This lever turns a servo's rotation into the push and pull of a rod. Heights are from the end of the servo's shaft.
- Shaft: 25-tooth spline, 5.9 mm over the tips and 5.3 mm at the roots, 3.8 mm long. The horn must go on by hand and have no play.
- Held by a 2.6 x 7 mm tapping screw, head 5.2 mm across, into the shaft's end.
- The servo's case rises to 3.5 mm below the shaft's end; rod ends and nuts need room over it.
- Rods: 1.5 mm wire, with several throws out to 18.5 mm; and ball links on 2.5 mm bolts, with a short and a longer throw.
- Load: 0.71 N m at stall, which is 38 N at 18.5 mm.
- Outdoors, in damp air.
- One in each kit, 100,000 a year.

The two kinds of rod end get an arm each. One has 1.6 mm holes at 12.5, 15.5 and 18.5 mm; the other has 2.6 mm holes at 9 and 15 mm. The horn is 45 mm long and 11.6 mm wide.

Glass-filled nylon keeps the fine spline teeth from shearing. The socket is 3.3 mm deep and 0.01 mm tight, with a lead-in, so it pushes on by hand without play. It stops 0.2 mm above the case.

The arm sits at the top of an 8.8 mm hub, 3.7 mm above the case, which leaves room for nuts and wire ends. It is 2 mm thick. With 38 N at the last hole, bending beside the hub is about 12 MPa.

The screw head sinks 1 mm into a recess, over a 1.2 mm floor. The mould's gate is in a shallow dimple near the hub, so its scar stays low.

CAD program (FreeCAD, mm):

```python
"""Straight horn. z = 0 is the hub's open end, toward the servo; the shaft's end comes to z = 3.3."""

import FreeCAD as App
import Part
from FreeCAD import Vector
from math import cos, pi, radians, sin, tan

PUSH_FIT = 0.01
SPLINE_D = 5.9
SPLINE_ROOT = 5.3
SPLINE_TEETH = 25
HORN_TOP, HORN_THICK, HORN_SEAT, HORN_RECESS, HORN_BORE, HORN_HOLE = 5.5, 2, 4.5, 6.4, 2.7, 1.6
HUB_D, HUB_SOCKET = 8.8, 3.3  # a push fit on the spline
ARM_WIDTH, ARM_SMALL_HOLES, ARM_LARGE_HOLES, ARM_LARGE_D = 11.6, (12.5, 15.5, 18.5), (9, 15), 2.6
DIMPLE_D = 2.2
DIMPLE_DEPTH = 0.15
PIP_D = 1.2
ARM_DIMPLE = (-0.6, -4.4)

ORIGIN, UP = Vector(0, 0, 0), Vector(0, 0, 1)


def polygon(points):
    """A face with the given corners."""
    return Part.Face(Part.makePolygon(points + points[:1]))


def section(points):
    """A half section as (r, z) corners, about the upright axis."""
    return polygon([Vector(r, 0, z) for r, z in points])


def polar(r, angle):
    return r * cos(angle), r * sin(angle)


def serration(z, play=0.0):
    """The output spline at height z, grown by play on the diameter."""
    step, tip_r, root_r = 2 * pi / SPLINE_TEETH, (SPLINE_D + play) / 2, (SPLINE_ROOT + play) / 2
    tooth = [(root_r, -0.42), (tip_r, -0.1), (tip_r, 0.1), (root_r, 0.42)]
    return polygon([Vector(*polar(r, (k + share) * step), z) for k in range(SPLINE_TEETH) for r, share in tooth])


def horn_hub():
    """Half section of the hub that the arms stand on."""
    return section([(0, 0), (HUB_D / 2 - 0.1, 0), (HUB_D / 2, HORN_TOP - HORN_THICK), (0, HORN_TOP - HORN_THICK)])


def horn_screw_seat(top):
    """Half section of the spline's lead-in, and of the horn screw's hole and recess."""
    return section([(0, 0), (SPLINE_D / 2 + 0.2, 0), (SPLINE_ROOT / 2 - 0.1, 0.6), (HORN_BORE / 2, 0.6), (HORN_BORE / 2, HORN_SEAT), (HORN_RECESS / 2 - 0.1, HORN_SEAT), (HORN_RECESS / 2, top), (0, top)])


def dimple(place):
    """The ring-shaped dimple round a pip on a horn's top face."""
    half = section([(PIP_D / 2, HORN_TOP), (PIP_D / 2 + 0.1, HORN_TOP - DIMPLE_DEPTH), (DIMPLE_D / 2, HORN_TOP)])
    return half.revolve(ORIGIN, UP, 360).translated(Vector(*place, 0))


def arms(left, right):
    """The arms from one end's centre to the other's, with sides that lean in by 1 degree."""
    bottom = HORN_TOP - HORN_THICK
    low = ARM_WIDTH / 2
    high = low - HORN_THICK * tan(radians(1))
    middle = polygon([
        Vector(-left, -low, bottom),
        Vector(-left, low, bottom),
        Vector(-left, high, HORN_TOP),
        Vector(-left, -high, HORN_TOP),
    ]).extrude(Vector(left + right, 0, 0))
    ends = []
    for x, turn in ((-left, 90), (right, -90)):
        centre = Vector(x, 0, bottom)
        ends.append(Part.makeCone(low, high, HORN_THICK, centre, UP, 180).rotated(centre, UP, turn))
    return middle.multiFuse(ends).removeSplitter()


left, right = max(ARM_SMALL_HOLES), max(ARM_LARGE_HOLES)
horn = arms(left, right)
top_face = max(horn.Faces, key=lambda f: f.CenterOfMass.z)
horn = horn.makeFillet(0.25, top_face.Edges)
horn = horn.fuse(horn_hub().revolve(ORIGIN, UP, 360)).removeSplitter()
horn = horn.cut(horn_screw_seat(HORN_TOP).revolve(ORIGIN, UP, 360))
horn = horn.cut(serration(0, -PUSH_FIT).extrude(Vector(0, 0, HUB_SOCKET)))
horn = horn.cut(dimple(ARM_DIMPLE))
for r in ARM_SMALL_HOLES:
    horn = horn.cut(Part.makeCylinder(HORN_HOLE / 2, HORN_THICK, Vector(-r, 0, HORN_TOP - HORN_THICK)))
for r in ARM_LARGE_HOLES:
    horn = horn.cut(Part.makeCylinder(ARM_LARGE_D / 2, HORN_THICK, Vector(r, 0, HORN_TOP - HORN_THICK)))

result = horn
Part.show(result)
```
